- A gas spring that balances an instrument's door needs a lower anchor on the chassis wall.
- Wall: 2 mm sheet of DC01 steel with a 10.2 mm hole. Datum: its inner face.
- Spring eye: 14 mm across and 15.6 mm wide, in a space from 7 to 23 mm inside the wall. It turns on a shoulder screw of 6 x 16 mm with an M5 thread 9.5 mm long and a locking patch, put in from the eye's side.
- Load: 50 N in normal use, at the eye's middle, 15 mm from the wall. If a user pushes the open door against its stop with 40 N, 435 mm from the hinge, two springs at 38 mm hold it: 40 x 435 / 38 / 2 = 230 N each.
- The anchor must not work loose over years of use.
- Need: 600 a year.

The wall alone would give the M5 screw 2 / 0.8 = 2.5 turns of thread. A turned post gives it 9 mm and also fills the 7 mm between wall and spring eye.

The body is 16 mm in diameter and 7 mm long. Its end face is wider than the 14 mm eye and gives the screw's shoulder a square seat. A spigot of 10 x 2 mm enters the wall's hole, centres the post for welding and ends flush with the outer face. The M5 thread runs right through, so it can be tapped in one pass and the screw can't bottom.

The post's weakest section is the spigot's root, 10 mm outside and 5 mm inside, with a section modulus of 92 mm³. The worst load gives 230 x 15 / 92 = 38 MPa, against the 235 MPa at which S235 yields.

The wall is weaker than the post. With the weld round the 16 mm body, the sheet beside it bends at about 6 x 230 x 15 / (2π x 8 x 2²) = 103 MPa, against the 140 MPa to reckon with for DC01. A weld round the 10 mm spigot alone could raise this to 165 MPa, so the weld must run round the body, on the wall's inner face.

I chose mild steel because it welds to the sheet. The weld can't work loose as a nut could. The thread is masked when the chassis is powder-coated.

CAD program (CadQuery, mm):

```python
"""Spring post, drawn at its place on the instrument's left wall.

The wall's inner face is at x = -298, and the post points to +x from there; its axis is at y = -3, z = 355.
"""

import cadquery as cq

INNER = 298
HINGE = (17, 685)
STRUT_FOOT = (-20, -330)
STRUT_X = 283
STRUT_W = 16

SHOULDER = INNER - STRUT_X - STRUT_W / 2

post_plane = cq.Plane(
    origin=(-(STRUT_X + STRUT_W / 2), HINGE[0] + STRUT_FOOT[0], HINGE[1] + STRUT_FOOT[1]),
    xDir=(0, 1, 0),
    normal=(-1, 0, 0),
)

result = (
    cq.Workplane(post_plane)
    .circle(8)
    .extrude(SHOULDER)
    .faces("<X")
    .workplane()
    .circle(5)
    .extrude(9 - SHOULDER)
    .faces("<X")
    .workplane()
    .hole(2 * 2.5)
)
```
